This part turns on a welding robot's upright first axis and carries its shoulder. Datum: that axis and the lower joint face (Z 0); X forward, Y left; mm.
1. Below: reducer, spigot 199, fourteen M10 on 233.
2. On the axis: bearing 78 outside, Z 43–53; cable tube, seat 51, Z 55–72, and collar 54, Z 72–76.
3. Shoulder axis along Y at X 165, Z 212. Reducer face Y −72: spigot 156, sixteen M8 on 174. Motor face Y 0: pilot 110, four M8 on 145.
4. Upright motor, same flange: X −39, Y 94, face Z 76. Its pinion meets a gear at Z 25–39.
5. Spool bracket, face Y 165: three M10 at 40 pitch, middle X −39, Z 55.
6. Stop block, face Z 38: two M12 at X 168, Y ±28.
7. Peak shoulder torque 1,960 N m. Grease inside, spatter outside.
8. 200 yearly; tooling under 10,000 euros.
9. Small fittings: two shoulder stop buffers, M6, one facing forward at X 162, Y −61, Z 89, one facing up at X 50, Y −61, Z 169; two cable clamps, face Z 76, M6 at X −62 ± 26, Y −112 and −84; two cable clips, face Z 278, M5 at X 130, Y −10 and X 192, Y −9; in the cable well, floor Z 79, a guide tube with a 57 collar, M4 at X −23, Y ±21.5, and a clip bracket, M4 at X −37.5, Y ±9.

Two gear rooms, two motor seats and an offset shoulder would take many welded pieces, and the joints would have to hold grease. One ductile iron sand casting does it, and a pattern suits 200 a year.

The mould parts through the upright axis, so the bracket plinth draws out sideways with at least 1.5° of draft. The shoulder barrel can't draw by itself: its rim begins at Y −49 and stands some 27 mm past the upright, so sand would lock behind it. An outside core, from the parting to Y −49, must form the back of that rim. Further cores form the gear room, the cable well and the shoulder bore. The upright is about 50 mm thick and runs solid into the shoulder barrel. Beside the cable well some 165 mm of its width remains, so 1,960 N m gives 1,960,000 / (50 × 165² / 6) = 9 MPa. Stiffness is what the iron is for.

The shoulder reducer and motor seat on opposite faces of the same wall, which keeps their shared axis short. All seats are machined after casting. The reducer's screws pass through from the motor side, in 14 mm counterbores.

The model, in CadQuery:

```python
"""Turret. The brief's Z 0 lies at Z 218 here; X and Y are the same."""

import math
import cadquery as cq


def circle_of(d, count, first=0.0, at=(0, 0)):
    """Evenly spaced places on a pitch circle."""
    turns = [math.radians(first + 360 * k / count) for k in range(count)]
    return [(at[0] + d / 2 * math.cos(a), at[1] + d / 2 * math.sin(a)) for a in turns]


SHOULDER_X, SHOULDER_Z = 165, 430
SHOULDER = (SHOULDER_X, SHOULDER_Z)
CENTRE = (0, 0)
DRAFT = 1.5
LEAD_IN = 0.5
BOND_GAP = 0.02
PITCH = {3: 0.5, 4: 0.7, 5: 0.8, 6: 1.0, 8: 1.25, 10: 1.5, 12: 1.75, 16: 2.0}  # ISO 261 coarse
CLEAR = {3: 3.4, 4: 4.5, 5: 5.5, 6: 6.6, 8: 9, 10: 11, 12: 13.5, 16: 18}  # ISO 273
BASE_H = 233
PAD_D = 20
DOG_X, DOG_Z, DOG_FOOT = (153, 183), (204, 236, 256), 84  # the stop block: levels of its tip, foot and seat, and the width of its foot
DOG_SCREWS = [(sum(DOG_X) / 2, y) for y in (-28, 28)]
J1_FLANGE = (198, 218)
J1_TOP = 234
J1_SPIGOT = 199
J1_CASE_SCREWS = circle_of(233, 14, 22.5)
J1_MODULE, J1_WHEEL_TEETH, J1_PINION_TEETH, J1_GEARS = 2, 78, 24, (243, 257)
J1_GEAR_BEARING = (261, 271)
J1_MOTOR_TURN = 112.5
J1_MOTOR = circle_of(J1_MODULE * (J1_WHEEL_TEETH + J1_PINION_TEETH), 1, J1_MOTOR_TURN)[0]
J1_MOTOR_Z = 294
TURRET_R = 142
UPRIGHT = [(-70, 257), (178, 257, 4), (234, 376, 200), (234, 499, 10), (96, 499, 10), (84, 392, 40), (-70, 296, 6)]
TURRET_CLAMPS, TURRET_CLAMP_Z = [(-62, -112), (-62, -84)], 294
J2_FLANGE = -72
J2_SPIGOT = 156
J2_CASE_SCREWS = circle_of(174, 16, 11.25, SHOULDER)
J2_CASE_SEAT = -59
J2_PADS = [("+X", 162, (-61, 307)), ("+Z", 387, (50, -61))]  # way, level and place of the forward and the backward buffer
LARGE_PILOT, LARGE_CIRCLE = 110, 145
SPOOL_PAD = 165
SPOOL_SCREWS = [(J1_MOTOR[0] + dx, 273) for dx in (-40, 0, 40)]
BRACKET_SCREWS = [(-9, -11), (9, -11)]
CLAMP_SCREWS = [(-26, 0), (26, 0)]  # DIN 3015-1 group 5
FACE_CORD, FACE_RECESS = 1.5, 1.2  # face O-rings are squeezed by a fifth
GREASE = {"J1 out": ("+Z", 300, (-68, -26), 42), "J2 out": ("+Z", 496, (160, -12), 42)}
CROWN_CLIPS, CROWN_Z, WELL_FLOOR, WELL_BRACKET = [(130, -10), (192, -9)], 496, J1_MOTOR_Z + 3, -26.5
J1_TUBE_SEAT, J1_TUBE_COLLAR, J1_TUBE_SCREWS = 51, (54, J1_MOTOR_Z - 4), [(-23, -21.5), (-23, 21.5)]
TURRET_FIXTURE = [(-170, 0), (121, -115), (121, 99)]


def spot(axis, level, at=CENTRE):
    """The point at that level on an axis; at holds the two other coordinates, in the order x, y, z."""
    u, v = at
    return cq.Vector(*{"X": (level, u, v), "Y": (u, level, v), "Z": (u, v, level)}[axis])


def outline(plane, corners):
    """A closed line through corners (u, v) or (u, v, radius)."""
    sketch = cq.Workplane(plane)
    neighbours = zip(corners[-1:] + corners[:-1], corners, corners[1:] + corners[:1])
    for k, (before, here, after) in enumerate(neighbours):
        point, radius = cq.Vector(*here[:2]), here[2] if len(here) > 2 else 0
        back = (cq.Vector(*before[:2]) - point).normalized()
        on = (cq.Vector(*after[:2]) - point).normalized()
        half = back.getAngle(on) / 2
        start = point + back * (radius / math.tan(half))
        sketch = sketch.lineTo(start.x, start.y) if k else sketch.moveTo(start.x, start.y)
        if radius:
            middle = point + (back + on).normalized() * (radius / math.sin(half) - radius)
            end = point + on * (radius / math.tan(half))
            sketch = sketch.threePointArc((middle.x, middle.y), (end.x, end.y))
    return sketch.close()


def oblong(u0, u1, v0, v1, radius=0):
    return [(u0, v0, radius), (u1, v0, radius), (u1, v1, radius), (u0, v1, radius)]


def drafted(corners, *ends, edge=0):
    """Corners (x, z) on the parting plane Y 0, drawn out to each end with draft; edge rounds the far rims."""
    body = cq.Workplane("XZ")
    for end in ends:
        half = outline("XZ", corners).extrude(-end, taper=DRAFT)
        if edge:
            half = half.faces(">Y" if end > 0 else "<Y").edges().fillet(edge)
        body = half if end == ends[0] else body.union(half)
    return body


def turned(profile, axis="Z", at=CENTRE, turn=0):
    """A half section of corners (radius, level), revolved about an axis through at; turn places the seam."""
    along, out = spot(axis, 1), cq.Vector(0, 0, -1) if axis == "X" else cq.Vector(-1, 0, 0)
    plane = cq.Plane(spot(axis, 0, at), out, out.cross(along)).rotated((0, turn, 0))
    return outline(plane, profile).revolve(360, (0, 0, 0), (0, 1, 0))


def sunk(way, level, spots, profile):
    """Round tools that enter at a level; the profile holds corners (radius, depth)."""
    sign = 1 if way[0] == "+" else -1
    corners = [(r, level - sign * depth) for r, depth in profile]
    return cq.Compound.makeCompound([turned(corners, way[1], at, 7).val() for at in spots])


def drilled(way, level, spots, d, depth):
    return sunk(way, level, spots, [(0, 0), (d / 2, 0), (d / 2, depth), (0, depth)])


def pocket(way, level, floor, spots, size):
    """A flat-bottomed cut, either round or (width, height, corner radius)."""
    if not isinstance(size, tuple):
        return drilled(way, level, spots, size, abs(floor - level))
    w, h, radius = size
    plane, normal = {"Y": ("XZ", -1), "Z": ("XY", 1)}[way[1]]
    return (
        cq.Workplane(plane)
        .workplane(offset=normal * level)
        .pushPoints(spots)
        .rect(w, h)
        .extrude(normal * (floor - level))
        .edges("|" + way[1])
        .fillet(radius)
        .val()
    )


def faced(way, level, spots, size, stock=6):
    return pocket(way, level + stock * (1 if way[0] == "+" else -1), level, spots, size)


def seat(way, level, floor, spots, d):
    """An H7 bore with a lead-in."""
    r, depth = d / 2, abs(floor - level)
    return sunk(way, level, spots, [(0, 0), (r + LEAD_IN, 0), (r, LEAD_IN), (r, depth), (0, depth)])


def tapped(way, level, spots, d, depth):
    """A thread at its full diameter, with the hole of the tap drill under it."""
    core, deep = d - PITCH[d], depth + 2 * PITCH[d]
    return sunk(way, level, spots, [(0, 0), (d / 2, 0), (d / 2, depth), (core / 2, depth), (core / 2, deep), (0, deep)])


def motor_holes(at):
    return circle_of(LARGE_CIRCLE, 4, 45, at)


def ring_recess(way, level, at, bore, play=0):
    floor = level - FACE_RECESS * (1 if way[0] == "+" else -1)
    return pocket(way, level, floor, [at], bore + 2 * FACE_CORD + play)


def grease_port(way, level, at, depth, spot_face=9):
    return [
        drilled(way, level + spot_face, [at], 14, spot_face),  # plug seat
        drilled(way, level, [at], 6, depth),
        tapped(way, level, [at], 8, 10),
    ]


# Skin of the casting
x = J1_MOTOR[0]
bulge = turned([(0, 270), (80, 270), (62, 400), (0, 400)]).intersect(
    drafted([(-90, 260), (95, 260), (95, 396), (-90, 281)], -90)
)  # round the cable bore
skin = (
    turned([(0, 200), (130, 200), (130, 250), (0, 250)])
    .intersect(drafted(oblong(-150, 150, 212.5, 260), -150, 150))
    .union(
        turned([(0, 230), (TURRET_R, 230), (TURRET_R, 267, 3), (112, 291), (0, 291)])
        .intersect(drafted(oblong(-150, 150, BASE_H + 3, 285), -150, 150))
    )
    .union(bulge)
    .union(drafted(UPRIGHT, -46, 4, edge=2))
    .union(
        turned([(0, -30), (93, -30), (92, -51), (0, -51)], "Y", SHOULDER)
        .intersect(drafted(UPRIGHT, -50))
    )  # the upright runs solid into the J2 barrel
    .union(turned([(0, -49), (96, -49, 3), (95, J2_FLANGE - 3), (0, J2_FLANGE - 3)], "Y", SHOULDER))
    .union(drafted(oblong(x - 71, x + 71, 248, J1_MOTOR_Z + 7, 8), SPOOL_PAD + 3, edge=3))  # J1 motor plinth
    .union(drafted(oblong(-104, -20, 262, TURRET_CLAMP_Z + 12, 7), -126, edge=3))  # clamp plinth
    .union(drafted([(84, 262), (128, 262), (166, 292, 3), (166, 321, 3), (140, 321, 4)], -73))  # J2 stop lugs
    .union(drafted([(36, 330), (80, 330), (66, 392, 4), (36, 392, 4)], -73))
    .union(drafted(oblong(72, 134, 249, 266, 5), -128, 112))  # lifting ledges
    .union(drafted(oblong(-180, -130, 250, 265, 3), -14, 14))  # J1 zero mark
    .union(drafted(oblong(120, DOG_X[1] + 2, DOG_Z[2] - 9, 286, 4), -54, 54))  # J1 stop lug
)

# Cores of the casting
cable_well = (
    cq.Workplane("XY", origin=(-11.5, 0, WELL_FLOOR + 2))
    .slot2D(69, 46)
    .extrude(400 - WELL_FLOOR - 2)
    .intersect(drafted(oblong(-60, 40, 280, 392), -40, 40))
)
gear_room = turned(
    [(0, 150), (94, 170), (94, J1_TOP - 1), (80, J1_TOP - 1), (80, 258, 5), (21, 258), (21, 300), (0, 300)]
).union(cable_well)
shoulder_bore = turned(
    [(0, 40), (25, 40), (26.5, 0), (26.5, J2_CASE_SEAT - 3), (74, J2_CASE_SEAT - 3, 4), (72, -110), (0, -110)],
    "Y",
    SHOULDER,
)

TURRET_CUTS = [
    faced("-Z", J1_FLANGE[1], [CENTRE], 268, 9),  # J1 flange face
    seat("-Z", J1_FLANGE[1], J1_TOP + 2, [CENTRE], J1_SPIGOT),  # J1 case seat
    pocket("-Z", J1_TOP + 2, J1_GEAR_BEARING[0] - 8, [CENTRE], 168),  # gear room
    pocket("-Z", J1_GEAR_BEARING[0] - 8, J1_GEAR_BEARING[0], [CENTRE], 168),  # gear room ceiling
    seat("-Z", *J1_GEAR_BEARING, [CENTRE], 78 + BOND_GAP),  # centre gear bearing seat
    pocket("-Z", J1_GEAR_BEARING[1], J1_GEAR_BEARING[1] + 1, [CENTRE], 73),  # inner ring relief
    seat("-Z", J1_GEAR_BEARING[1] + 1, J1_TUBE_COLLAR[1] + 1, [CENTRE], J1_TUBE_SEAT),  # seal tube seat
    tapped("-Z", J1_FLANGE[1], J1_CASE_SCREWS, 10, 17),  # J1 case screws
    pocket("-Z", DOG_Z[2] - 10, DOG_Z[2], [(174, 0)], (60, DOG_FOOT + 0.1, 8.2)),  # dog seat
    tapped("-Z", DOG_Z[2], DOG_SCREWS, 12, 21),  # dog screws
    drilled("-Z", 248, TURRET_FIXTURE, CLEAR[6], 20),  # fixture holes
    faced("+Z", J1_MOTOR_Z, [(J1_MOTOR[0], J1_MOTOR[1] + 8)], (150, 152, 11), 8),  # J1 motor face
    seat("+Z", J1_MOTOR_Z, J1_MOTOR_Z - 6, [J1_MOTOR], LARGE_PILOT),  # J1 motor pilot
    ring_recess("+Z", J1_MOTOR_Z, J1_MOTOR, LARGE_PILOT, 1.2),
    pocket("+Z", J1_MOTOR_Z - 6, J1_GEARS[0] - 2, [J1_MOTOR], 58),  # pinion room
    pocket("+Z", 362, WELL_FLOOR, [(-11, 0)], (82, 58, 22)),  # cable well
    pocket("+Z", WELL_FLOOR, J1_MOTOR_Z, [CENTRE], 57.4),  # guide tube collar
    pocket("+Z", J1_MOTOR_Z, J1_TUBE_COLLAR[1], [CENTRE], J1_TUBE_COLLAR[0] + 0.4),  # seal tube collar
    faced("+Z", TURRET_CLAMP_Z, [(-62, -104)], (96, 72, 8.2), 32),  # clamp seat
    faced("+Z", CROWN_Z, [(SHOULDER_X, -16)], (150, 52, 5.5), 4),  # clip seat
    tapped("+Z", J1_MOTOR_Z, motor_holes(J1_MOTOR), 8, 15),  # J1 motor screws
    tapped("+Z", TURRET_CLAMP_Z, [(cx + dx, cy) for cx, cy in TURRET_CLAMPS for dx, _ in CLAMP_SCREWS], 6, 12),  # clamp screws
    tapped("+Z", CROWN_Z, CROWN_CLIPS, 5, 9),  # clip screws
    tapped("+Z", WELL_FLOOR, J1_TUBE_SCREWS + [(WELL_BRACKET + along, across) for across, along in BRACKET_SCREWS], 4, 11),  # guide tube screws
    *grease_port(*GREASE["J1 out"]),
    *grease_port(*GREASE["J2 out"]),
    drilled("+Z", J2_PADS[1][1] + 6, [J2_PADS[1][2]], PAD_D + 8, 6),  # backward buffer seat
    faced("-Y", -48, [(J2_PADS[0][1] + 9, J2_PADS[0][2][1])], (18, 50, 8.2), 26),  # forward buffer seat
    *(tapped(way, level, [at], 6, 12) for way, level, at in J2_PADS),  # buffer studs
    faced("+Y", 0, [SHOULDER], (166, 150, 11), 5),  # J2 motor face
    seat("+Y", 0, -6, [SHOULDER], LARGE_PILOT),  # J2 motor pilot
    ring_recess("+Y", 0, SHOULDER, LARGE_PILOT, 1.2),
    pocket("+Y", -6, -60, [SHOULDER], 60),  # J2 input bore
    drilled("+Y", 5, J2_CASE_SCREWS, 14, 56),  # J2 screw seats
    tapped("+Y", 0, motor_holes(SHOULDER), 8, 15),  # J2 motor screws
    faced("+Y", SPOOL_PAD, [SPOOL_SCREWS[1]], (160, 70, 11), 4),  # spool bracket seat
    tapped("+Y", SPOOL_PAD, SPOOL_SCREWS, 10, 15),  # spool bracket screws
    faced("-Y", J2_FLANGE, [SHOULDER], 198, 4),  # J2 flange face
    seat("-Y", J2_FLANGE, J2_CASE_SEAT, [SHOULDER], J2_SPIGOT),  # J2 case seat
    drilled("-Y", J2_FLANGE, J2_CASE_SCREWS, CLEAR[8], 23),  # J2 case screws
]

part = skin.cut(gear_room).cut(shoulder_bore)
for tool in TURRET_CUTS:
    part = part.cut(tool)

result = part
```
